- Covers a robot's controller board, 80 × 70 mm, and lets pupils reach its connectors. It lies 9 mm above the board, on three frames of 3 mm extruded acrylic, each within 5 %.
- Datum: the board's middle. M3 screws at x = ±36, y = ±31.5 and ±22.5.
- Expansion sockets, 2.54 mm wide and 12.5 mm high: y = -28.6, x from -23.8 to 18.4; y = 19.7, x from -23.8 to 9.3. A board plugged in there must seat fully.
- Six sensor connectors: x from -31.4 to 9.4, y from 23.2 to 30.8. Their locks flex toward +x.
- Motor and link connectors: x from -36.6 to -30.8, y from -17.6 to 14.
- Programming pins at (-23.9, -5.7), for a plug 12.2 mm long.
- Run button, 6 mm, at (23.5, 26). Switch knob, 2 mm square with 2 mm of travel along x, at (30.5, -6). Reset button at (-20.5, -21.5), not to be pressed by accident.
- 30 N of hand pressure; 500 a year.

Everything here is a hole in a flat sheet, so I laser-cut it from 3 mm acrylic. Its top is then 12 mm over the board, and the 12.5 mm sockets stand 0.5 mm proud. If the lid and its three frames are all 5 % thick, the top comes to 12.6 mm and the sockets lie 0.1 mm under it. An expansion board still seats fully, because its pin strips, 2.54 mm wide and high, pass through openings at least 3.1 mm wide and keep it at least 2.4 mm over the lid.

Connectors in a row share one opening. The sensor slot is 42.4 × 8.6 mm and runs 1.3 mm past the last lock, which leaves it room to flex. The motor and link connectors get a notch open to the edge. The programming plug passes an 11.5 × 13 mm window. The run button has a 6.6 mm hole and the knob a 5.5 × 3 mm slot. Reset has only a 2.2 mm hole, for a paper clip.

The sensor slot and the socket slot beside it are one opening. Kept apart, they would leave a strip between them only 1.5 mm wide. Plugs press on the board and not on such a strip, but a thumb could break it. It would be 33.8 mm long, and 30 N on its middle gives 30 × 33.8 / 8 = 127 N mm even with both ends held fast. On a section of 1.46 × 3² / 6 = 2.19 mm³ that is 58 MPa, and laser-cut acrylic should carry no more than a third of its 70 MPa or so. The strip would thus miss the 30 N by more than twice, so I cut it out over its whole 33.8 mm. The 30 N needs a test on the rest of the lid.

CAD program (CadQuery, mm):

```python
"""Case lid, about the board's middle; z = 0 is the lid's underside, 9 mm over the board."""

import cadquery as cq

GRID = 9
SHEET = 3  # extruded, within 5 %; screws on it take 0.15 N m (250 N, under 15 MPa), and their lock nuts and patches hold without more
HOLE = 3.2  # for M3 screws and 3 mm push rivets
PIN_HOLE = 2.2
PITCH = 2.54
CASE_L = 80
CASE_W = 70
CASE_R = 2.5
CASE_SCREWS = [(a * 4 * GRID, b * 3.5 * GRID) for a in (-1, 1) for b in (-1, 1)]
MOUNT_SCREWS = [(a * 4 * GRID, b * 2.5 * GRID) for a in (-1, 1) for b in (-1, 1)]
SHIELD_X = -22.5
SHIELD_Y = -28.6
SHIELD_ROWS = 48.26
SHIELD_8 = [(SHIELD_X + 3.5 * PITCH + k * 8.6 * PITCH, SHIELD_Y) for k in range(2)]
SHIELD_6 = [(SHIELD_X + 2.5 * PITCH + k * 7 * PITCH, SHIELD_Y + SHIELD_ROWS) for k in range(2)]
ISP_AT = (SHIELD_X - 1.4, SHIELD_Y + 9 * PITCH)
PORT_PITCH, PORT_X, PORT_Y, FRONT_PORT_X = 7, 6.5, 27, -33.7
SENSOR_PORTS = [(PORT_X - k * PORT_PITCH, PORT_Y) for k in range(6)]
MOTOR_PORTS = [(FRONT_PORT_X, 11.5 - k * PORT_PITCH) for k in range(2)]
LINK_PORT = (FRONT_PORT_X, -10)
RUN_AT, RESET_AT, SWITCH_AT = (23.5, 26), (-20.5, -21.5), (30.5, -6)
WINDOW_AT, WINDOW = (-21.7, ISP_AT[1]), (11.5, 13)  # passes a 2 x 3 IDC plug, 12.2 long
BUTTON_D = 6
SWITCH_TRAVEL = 2
KK_DEPTH = 5.8
KK_FLEX = 1  # room behind a lock, which swings 0.5 at its ramp


def span(*places):
    xs, ys = zip(*places)
    return ((min(xs) + max(xs)) / 2, (min(ys) + max(ys)) / 2), max(xs) - min(xs), max(ys) - min(ys)


lid = (
    cq.Workplane("XY")
    .box(CASE_L, CASE_W, SHEET, centered=(True, True, False))
    .edges("|Z")
    .fillet(CASE_R)
    .pushPoints(CASE_SCREWS + MOUNT_SCREWS)
    .circle(HOLE / 2)
    .cutBlind(SHEET)
)

ports = [SENSOR_PORTS[-1], (PORT_X + KK_FLEX, PORT_Y)]
joined = [*SHIELD_6, (SHIELD_6[0][0], PORT_Y)]  # runs into the sensor slot: a strip between them would be 1.5 mm wide, and a thumb could break it
for places, more_x, more_y in ((SHIELD_8, 8 * PITCH + 0.8, PITCH + 0.6), (joined, 6 * PITCH + 0.8, PITCH + 0.6), (ports, KK_DEPTH + 0.6, 3 * PITCH + 1)):
    middle, length, width = span(*places)
    lid = lid.pushPoints([middle]).rect(length + more_x, width + more_y).cutBlind(SHEET)

middle, length, width = span((-CASE_L / 2 - 1, MOTOR_PORTS[0][1] + PITCH + 1), (FRONT_PORT_X + KK_DEPTH / 2 + 0.5, LINK_PORT[1] - 3 * PITCH - 0.5))
lid = lid.pushPoints([middle]).rect(length, width).cutBlind(SHEET)

window = cq.Sketch().rect(*WINDOW).vertices().fillet(0.5).reset()
lid = lid.pushPoints([WINDOW_AT]).placeSketch(window).cutBlind(SHEET)

result = (
    lid.pushPoints([SWITCH_AT])
    .rect(SWITCH_TRAVEL + 3.5, SHEET)
    .cutBlind(SHEET)
    .pushPoints([RUN_AT])
    .circle(BUTTON_D / 2 + 0.3)
    .cutBlind(SHEET)
    .pushPoints([RESET_AT])  # the reset button is pressed with a paper clip
    .circle(PIN_HOLE / 2)
    .cutBlind(SHEET)
)
```
